A robot's hollow column stands on its deck, and this piece joins the two. The column's sides, front and back come on after it; from then on nobody can reach inside.

Datum: the column's middle on the deck's top face, x forward, y across, z up.

- Deck: six M4 screws go down through it at x −30, 0 and 30, y ±52.
- Column sides: inner faces at y ±63, with holes for M4 screws from outside at x −34, 0 and 34, z 18.
- The column's front and back leave room from x −48 to 48.
- A cable grommet in the deck, on the datum, has a rim 48 mm across and 1.5 mm high.
- Both loaded arms held forward bring a moment of 20 N m about y.
- Number needed: 20 a year, for dry rooms.

Because the column closes over this piece, it must be fixed to the deck first and must then offer threads to screws from outside. A shallow U does both: a flat on the deck, and a 25 mm flange up each side with three M4 press nuts.

The moment lifts one end. Two deck screws, 60 mm from the opposite pair, share it: 20,000/(2 × 60) = 167 N each. The pull reaches the column's side 11 mm away and bends the flat. On a 30 mm strip of 2 mm sheet that gives 167 × 11/20 = 92 MPa, which 5052-H32 aluminium bears. I have it laser-cut, folded and powder-coated.

It is 88 mm long, which leaves 10 mm from each end screw to the flange's end and stays inside the column's front and back. A 49 mm hole in the middle clears the grommet's rim, so the flat lies fully on the deck.

The press nuts set the flange's height. M4 press nuts need 6.9 mm from the hole's centre to the sheet's edge, or the edge bulges and the nut holds less firmly. The holes lie at z 18, to meet those in the column's sides, so a 24 mm flange would leave only 6 mm above them; 25 mm gives 7 mm.

CAD program (FreeCAD, mm):

```python
"""Column foot."""

import FreeCAD as App
import Part
from FreeCAD import Vector

FRAME = 2
BEND_RADIUS = 2
EDGE, END, CORNER = 7, 10, 2  # a screw from its flange's edge (M4 press nuts need 6.9) and end; corner radius
CLEAR = 4.5
CLINCH = 5.4  # press nuts: shank
COLUMN_HALF = 65
TIE_Y, FOOT_SCREWS, FOOT_HALF, FOOT_HIGH = 52, (-30, 0, 30), 44, 25  # the height less EDGE puts the nuts at z 18, as in the column's sides
GROMMET = 44


def rounded_below(box, radius):
    """The box with its two lower edges along x rounded."""
    low = box.BoundBox.ZMin
    edges = [e for e in box.Edges if abs(e.CenterOfMass.z - low) < 1e-4 and e.BoundBox.YLength < 1e-4]
    return box.makeFillet(radius, edges)


# the folded sheet: a flat with a lip up each side
half = COLUMN_HALF - FRAME
outside = Part.makeBox(2 * FOOT_HALF, 2 * half, FOOT_HIGH, Vector(-FOOT_HALF, -half, 0))
inside = Part.makeBox(2 * FOOT_HALF + 2, 2 * (half - FRAME), FOOT_HIGH, Vector(-FOOT_HALF - 1, FRAME - half, FRAME))
foot = rounded_below(outside, BEND_RADIUS + FRAME).cut(rounded_below(inside, BEND_RADIUS))

# the lips' upper corners
corners = [e for e in foot.Edges
           if abs(e.CenterOfMass.z - FOOT_HIGH) < 1e-4 and abs(abs(e.CenterOfMass.x) - FOOT_HALF) < 1e-4]
foot = foot.makeFillet(CORNER, corners)

holes = [Part.makeCylinder((GROMMET + 5) / 2, FRAME + 2, Vector(0, 0, -1))]  # round the deck's grommet
for x in FOOT_SCREWS:
    for y in (-TIE_Y, TIE_Y):
        holes.append(Part.makeCylinder(CLEAR / 2, FRAME + 2, Vector(x, y, -1)))

# press nuts, through both lips
for x in (END - FOOT_HALF, 0, FOOT_HALF - END):
    holes.append(Part.makeCylinder(CLINCH / 2, 2 * COLUMN_HALF, Vector(x, -COLUMN_HALF, FOOT_HIGH - EDGE), Vector(0, 1, 0)))

result = foot.cut(holes)
Part.show(result)
```
